A garden robot feels rain by the current between two small electrodes on its top deck, 14 mm apart. Design the electrode.

Take the deck's upper face as zero. The hole through the plastic is 3.1 mm wide and 5.3 mm long, with a boss below included. Inside, a spring contact on the circuit board presses upward; as fitted, its tip stands 9 mm below the deck, right under the hole. On top, the wall of a push button stands 4 mm from the hole's axis, so stay inside that.

Water must not get in past the electrode (IP45), and the spring must not push it out. It lives in rain, sun and fertiliser dust, with a small voltage on it, and people wipe over it with a cloth. 40,000 a year.

It has to conduct, stay clean and never rust, so plating that can wear off is out: stainless steel 304, passivated.

The shape is a rivet. The 3 mm shank leaves 0.05 mm all round in its hole for glue, which seals it and holds it against the spring. It is 9 mm long, just enough to meet the contact. A 0.4 mm bevel at its end helps it into the hole.

The head is 6 mm across and 1.5 mm high. It gives drops something to land on, covers the glue and stays 1 mm clear of the button. Its rounded edge doesn't catch a cloth.

Wire headed in one blow makes this shape with hardly any waste, which at 40,000 a year beats turning.

The part in build123d (millimetres):

```python
"""Rain pin."""

from functools import cache
from build123d import *

def outline(points, radius=0):
    """A flat polygon; radius rounds all its corners, or each by its own."""
    face = Face(Wire.make_polygon([(x, y, 0) for x, y in points]))
    for point, r in zip(points, radius if isinstance(radius, (list, tuple)) else [radius] * len(points)):
        if r:
            face = face.fillet_2d(r, [face.vertices().sort_by_distance((*point, 0))[0]])
    return face if face.normal_at().Z > 0 else -face


def section(points, radius=0):
    """A half section (radius, height) to revolve about Z."""
    return Plane.XZ * outline(points, radius)


RAIN_PIN = (3, 9, 6, 1.5)


@cache
def make_rain_pin():
    d, length, head, high = RAIN_PIN
    with BuildPart() as pin:
        revolve(section([(0, -length), (d / 2 - 0.4, -length), (d / 2, 0.4 - length), (d / 2, 0), (head / 2, 0), (head / 2, high), (0, high)], [0, 0, 0, 0, 0.2, 1, 0]), Axis.Z)
    return pin.part


result = make_rain_pin()
```
